- Purpose: stop air leaking between a ceiling speaker's flat baffle and the rim of its back can, as the cone pumps the air inside.
- Datum: the speaker's axis.
- The rim's flat underside follows a circle cut by four flats. It starts 112.7 mm from the axis on the arcs and 98.7 mm on the flats.
- It ends at 119 mm on the arcs. At the middle of each flat a notch cuts it back to 105 mm.
- Eight screw pads, 7.5 mm across, stand 108.5 mm out from the axis and 27 mm to each side of the flats' middles. They hold the rim 1 mm off the baffle.
- Dry indoor air, up to 40 °C outside the box.
- 30,000 a year.

The pads fix the gap at 1 mm, so the seal only has to fill it with a steady, light squeeze. Foam sheet 1.5 mm thick is pressed down by a third, which takes up small waves in the rim without bending it between screws.

The ring is 5 mm wide and follows the can's plan. It runs from 113.5 to 118.5 mm on the arcs and from 99.5 to 104.5 mm on the flats. That keeps it on the flat of the rim, clear of the bend inside and 0.5 mm short of the edge and the notches.

It passes inside all eight screw pads, so it needs no holes and no screw can leak into the box. The whole outline is die-cut in one piece, without a joint.

The model, in OpenSCAD:

```openscad
// Can gasket.

$fn = 360;

GASKET_T = 1.5;
CAN_R = 104.5;
CAN_FLAT = 90.5;
CAN_CORNER = 18;
CAN_RIM_R = 119;
CAN_GASKET_W = 5;

outside = CAN_RIM_R - 0.5 - CAN_R;

// The can's plan, grown from its size at the back.
module can_outline(grow) {
    corner = CAN_CORNER + grow;
    offset(r = corner)
        offset(delta = -corner)
            intersection() {
                circle(r = CAN_R + grow);
                square(2 * (CAN_FLAT + grow), center = true);
            }
}

module gasket() {
    linear_extrude(height = GASKET_T)
        difference() {
            can_outline(outside);
            can_outline(outside - CAN_GASKET_W);
        }
}

gasket();
```
